On a vineyard robot, a shelf with a turning rack of sample tubes juts out from two masts. This part supports one side edge of the shelf, from the mast's front face to the shelf's front edge 350 mm ahead. The shelf lies on top of it, with 6.6 mm holes at 110 and 310 mm from the mast. A 5 mm upright cheek plate, itself screwed to the mast, lies along its outer side with 6.6 mm holes at 85, 170, 250 and 330 mm, all 20 mm below the shelf. The side's share of the load is 3 kg, or about 150 N in bumps. Outdoor use; five a year.

Six screws meet this bar from two directions, and none of the holes deserves a drilling jig at five bars a year. A length of 40 x 40 slotted profile in 6063 takes sliding M6 nuts in its top slot for the shelf and in its outer slot for the cheek plate. The nuts find their own places, so the part is one saw cut to 350 mm.

The slots lie in the middle of each face, which puts the side screws 20 mm below the shelf, as the cheek's holes ask.

The cheek plate carries the load to the mast, and the bar mainly joins shelf and cheek at a stiff corner. Even alone, held at the mast with all 150 N at its tip, it would see only 53 N m. No end thread is needed, as nothing is screwed to the bar's ends.

The part in FreeCAD (millimetres):

```python
"""Shelf arm. z = 0 is the end at the mast and z runs forward from it; y is up, toward the shelf."""

import FreeCAD as App
import Part
from FreeCAD import Vector

CELL, SLOT_W, SLOT_LIP, SLOT_DEEP, CORE_D = 40, 8, 4.5, 12.2, 6.8
FRAME_L = 690
POST = 2 * CELL
SHELF_FRONT = 260
LENGTH = FRAME_L - POST - SHELF_FRONT


def profile(length):
    """One cell with a core for M8 and a slot on every outer side."""
    half, floor = CELL / 2, CELL / 2 - SLOT_DEEP
    side = [(5.6, floor), (10, floor + 4.4), (10, half - SLOT_LIP), (SLOT_W / 2, half - SLOT_LIP), (SLOT_W / 2, half - 0.8), (SLOT_W / 2 + 0.8, half)]
    points = [Vector(x, y, 0) for x, y in side + [(-x, y) for x, y in side[::-1]]]
    slot = Part.Face(Part.makePolygon(points + points[:1])).extrude(Vector(0, 0, length))

    bar = Part.makeBox(CELL, CELL, length, Vector(-half, -half, 0))
    bar = bar.makeFillet(3, [e for e in bar.Edges if abs(e.CenterOfMass.z - length / 2) < 0.01])

    cuts = [slot.rotated(Vector(0, 0, 0), Vector(0, 0, 1), angle) for angle in (0, 90, 180, 270)]
    cuts.append(Part.makeCylinder(CORE_D / 2, length))
    corner = (CELL - 9.6) / 2
    for x in (-corner, corner):
        for y in (-corner, corner):
            cuts.append(Part.makeBox(5, 5, length, Vector(x - 2.5, y - 2.5, 0)))
    return bar.cut(cuts).removeSplitter()


result = profile(LENGTH)
Part.show(result)
```
